Fingers set a coolant valve by this handle, and anyone passing must see from it whether the valve is open. Heights are above the pipe's axis. The stem is 7 mm with flats 4 mm apart that face along the pipe when the valve is open, its shank ending at 15.96 mm; the handle rests on a gland at 13.2 mm, over a bonnet that ends at 12.8 mm. A 21.5 mm disc sits on it at 16 mm under an M5 nut and its 9.2 mm washer. Two lugs on the body, 4 mm wide, radius 9.2 to 11.5 mm and up to 12.7 mm high, lie along the pipe and must stop it at both ends of a 90° turn, at up to 3 N·m. It stays dry, may rise to 44 mm, and 3,000 are needed a year.

Two wings in line with the pipe show the setting. They span 49 mm, rise to 32 mm, and thin from 5 to 3.4 mm so that they leave the die.

Wings, dish, stops and flatted hole in one piece would be slow to machine, and 3,000 a year pays for a die. Since the part stays dry, zinc will do, chromed. The die parts at 13.2 mm, along the underside of the wings.

Below that plane a skirt holds two quarter rings, whose faces meet the body's lugs over 2.3 x 1.5 mm. At 3 N·m that is about 42 MPa once the drafted faces have bedded in. The stem's flats bear harder, about 140 MPa mean if the ball sticks, so the floor is 2.8 mm thick there. A 23 mm dish takes the disc. The 30 mm hub covers the stops.

The model, in CadQuery:

```python
"""Handle."""

import cadquery as cq
from math import radians, tan

LUG_W = 4
EDGE = 0.3  # margin for picking the edges and corners to fillet
STEM_D = 7
STEM_AF = 4
HUB_D, SKIRT_Z, HUB_TOP, RIM_R = 30, 11.2, 18.5, 1.2
DISH_D, DISH_Z = 23, 16
FLOOR_Z, SKIRT_BORE, STOP_BORE = 13.2, 25, 17
CAST_PLAY, FLATS_PLAY = 0.2, 0.1  # on the stem; the chrome takes up 0.03
WING_SPAN, WING_ROOT, WING_GAP, WING_TOP = 49, 23, 28, 32
WING_T, WING_TIP_T, WING_CORNER_R, WING_R = 5, 3.4, 2, 0.8
DRAFT, CAST_R = 2, 0.4


def slope(angle):
    return tan(radians(angle))


def wing():
    """One wing of the handle, thinning toward its tip."""
    height = WING_TOP - FLOOR_Z
    section = (
        cq.Workplane("YZ")
        .polyline([(-WING_T / 2, FLOOR_Z), (WING_T / 2, FLOOR_Z),
                   (WING_TIP_T / 2, WING_TOP), (-WING_TIP_T / 2, WING_TOP)])
        .close()
        .extrude(WING_SPAN)
    )
    return (
        cq.Workplane("XZ")
        .polyline([(WING_ROOT / 2, FLOOR_Z), (WING_SPAN / 2, FLOOR_Z),
                   (WING_SPAN / 2 - height * slope(DRAFT), WING_TOP), (WING_GAP / 2, WING_TOP)])
        .close()
        .extrude(WING_T, both=True)
        .edges("|Y and >Z")
        .fillet(WING_CORNER_R)
        .intersect(section)
        .edges("not <Z")
        .fillet(WING_R)
    )


skirt = FLOOR_Z - SKIRT_Z
floor_plane = cq.Plane(origin=(0, 0, FLOOR_Z))

handle = (
    cq.Workplane(floor_plane)
    .circle(HUB_D / 2)
    .extrude(HUB_TOP - FLOOR_Z, taper=DRAFT)
    .faces(">Z")
    .edges()
    .fillet(RIM_R)
)

# the wings, with a fillet where they meet the hub
blade = wing()
handle = handle.union(blade).union(blade.rotate((0, 0, 0), (0, 0, 1), 180))
handle = (
    handle.edges()
    .filter(lambda e: abs(e.Center().x) > DISH_D / 2
            and FLOOR_Z + EDGE < e.Center().z < HUB_TOP + EDGE)
    .fillet(CAST_R)
)

handle = handle.union(
    cq.Workplane(floor_plane).circle(HUB_D / 2).extrude(-skirt, taper=DRAFT)
)

dish = (
    cq.Workplane("XY", origin=(0, 0, HUB_TOP))
    .circle(DISH_D / 2)
    .extrude(DISH_Z - HUB_TOP, taper=2 * DRAFT)
)
handle = (
    handle.cut(dish)
    .faces(cq.selectors.NearestToPointSelector((0, 0, DISH_Z)))
    .edges()
    .fillet(CAST_R)
)

# leaves two quadrants, which meet the body's lugs
reach = (LUG_W + HUB_D) / 2
pocket = (
    cq.Sketch()
    .circle(SKIRT_BORE / 2)
    .push([(reach, -reach), (-reach, reach)])
    .rect(HUB_D, HUB_D, mode="s")
    .reset()
    .circle(STOP_BORE / 2)
    .clean()
    .vertices()
    .filter(lambda v: abs(v.Center().y) > EDGE)  # the corners only
    .fillet(2 * CAST_R)
    .reset()
)
handle = (
    handle.cut(
        cq.Workplane("XY", origin=(0, 0, SKIRT_Z)).placeSketch(pocket).extrude(skirt, taper=DRAFT)
    )
    .faces(cq.selectors.NearestToPointSelector((0, 0, FLOOR_Z)))
    .edges()
    .fillet(CAST_R)
)

stem = (
    cq.Sketch()
    .circle((STEM_D + CAST_PLAY) / 2)
    .rect(STEM_AF + FLATS_PLAY, HUB_D, mode="i")
)
handle = handle.cut(
    cq.Workplane(floor_plane).placeSketch(stem).extrude(DISH_Z - FLOOR_Z)
)

result = handle
```
